The latch of a push switch needs a link, 1,000,000 a year, that follows a heart-shaped track in the plunger's front and then props the plunger against 6.3 N of spring force. Its upper end pivots in a blind groove in the lid, 0.65 mm wide and 0.7 mm high, which runs from 3.8 to 6.2 mm in front of the plunger's axis; the plunger's face is 3.1 mm in front of that axis, and the track is 0.6 to 1.2 mm deep, with a notch of 0.3 mm radius. At rest the follower's centre lies 6.75 mm below the groove's roof; it swings 12 degrees each way, a light leaf pushes it inwards, and it must catch on floor steps of 0.3 mm in damp air.

One piece of stainless spring wire, bent twice in one plane, is pivot, strut and follower. Wire of 0.5 mm turns freely in the 0.65 mm groove and seats in the 0.3 mm notch.

The upper arm is 1.9 mm long and stops just short of the groove's end. The leg measures 6.5 mm between centre lines: 6.75 mm less half the wire. This length sets where the plunger latches, so it is held to +/- 0.1 mm.

The lower end has 1.1 mm of straight wire past its bend, so that a straight length stands in the notch. It is cut square and keeps its edge, to catch on the 0.3 mm steps. Both bends have a 0.5 mm centre-line radius.

The notch pushes up to 1.6 mm off the leg's axis: 6.3 x 1.6 / 0.0123 = 820 MPa, which hard-drawn spring wire bears.

CAD program (FreeCAD, mm):

```python
"""Hook. Z-shaped latch wire: the upper arm pivots in the lid, the lower one is cut square and rides in the track

The origin is where the centre lines of the upper arm and the leg cross: 0.25 mm below the groove's roof and,
with the tip on the track's 0.6 mm floor, 4.1 mm in front of the plunger's axis. +Y points to the plunger, +Z up.
"""

import math

import FreeCAD as App
import Part
from FreeCAD import Vector

HOOK_D = 0.5
HOOK_L = 6.5
HOOK_R = 0.5
HOOK_ARM = 1.9
HOOK_TIP = 1.1

bend = HOOK_R * (1 - math.sqrt(0.5))

arm_end = Vector(0, -HOOK_ARM, 0)
arm_bend = Vector(0, -HOOK_R, 0)
leg_top = Vector(0, 0, -HOOK_R)
leg_bottom = Vector(0, 0, -HOOK_L + HOOK_R)
tip_bend = Vector(0, HOOK_R, -HOOK_L)
tip_end = Vector(0, HOOK_R + HOOK_TIP, -HOOK_L)

path = Part.Wire([
    Part.LineSegment(arm_end, arm_bend).toShape(),
    Part.Arc(arm_bend, Vector(0, -bend, -bend), leg_top).toShape(),
    Part.LineSegment(leg_top, leg_bottom).toShape(),
    Part.Arc(leg_bottom, Vector(0, bend, -HOOK_L + bend), tip_bend).toShape(),
    Part.LineSegment(tip_bend, tip_end).toShape(),
])

profile = Part.Wire([Part.Circle(arm_end, Vector(0, 1, 0), HOOK_D / 2).toShape()])
hook = path.makePipeShell([profile], True, False)

result = hook
Part.show(result)
```
